A 100 g battery pack is strapped under a small drone's flat metal deck. Two pads, one ahead of the strap and one behind, seat the pack and stop it sliding. With the pack off, the drone stands on them.

- Datum: centre of the deck's underside.
- The strap covers y = -7.5 to 7.5 and is lapped to 2 mm thick.
- Screw heads 3.5 mm across and 1.3 mm high sit at (±12.75, ±12.75), (±9, -21) and (±10, 24.5). They must touch neither pack nor ground.
- The pack tugs with up to 8.3 N, its share of 16 N of thrust on 193 g in all.
- Grass, dust and dry weather.
- 6,000 pads a year.

Grip and a little give call for rubber, and a flat pad can be die-cut from self-adhesive strip, which also fixes it to the deck without screws. The thickness comes from what lies round it: 2.5 mm stands 1.2 mm proud of the screw heads and 0.5 mm proud of the lapped strap.

The plan size comes from the gaps. There are 22 mm between the inner sides of the heads at x = ±12.75, so the pad is 20 mm wide. Between the strap's edge and the next heads toward the nose there are 11.75 mm, so it is 10 mm long. Corners of 3 mm radius are less easily peeled up when the pack is pushed in.

The part in build123d (millimetres):

```python
"""Battery pad. The origin is the centre of its lower face, which lies at (0, -13.5, -2.5) or (0, 13.5, -2.5) from the brief's datum."""

from build123d import *

PAD_W = 20
PAD_L = 10
PAD_T = 2.5
PAD_R = 3

with BuildPart() as pad:
    with BuildSketch():
        RectangleRounded(PAD_W, PAD_L, PAD_R)
    extrude(amount=PAD_T)

result = pad.part
```
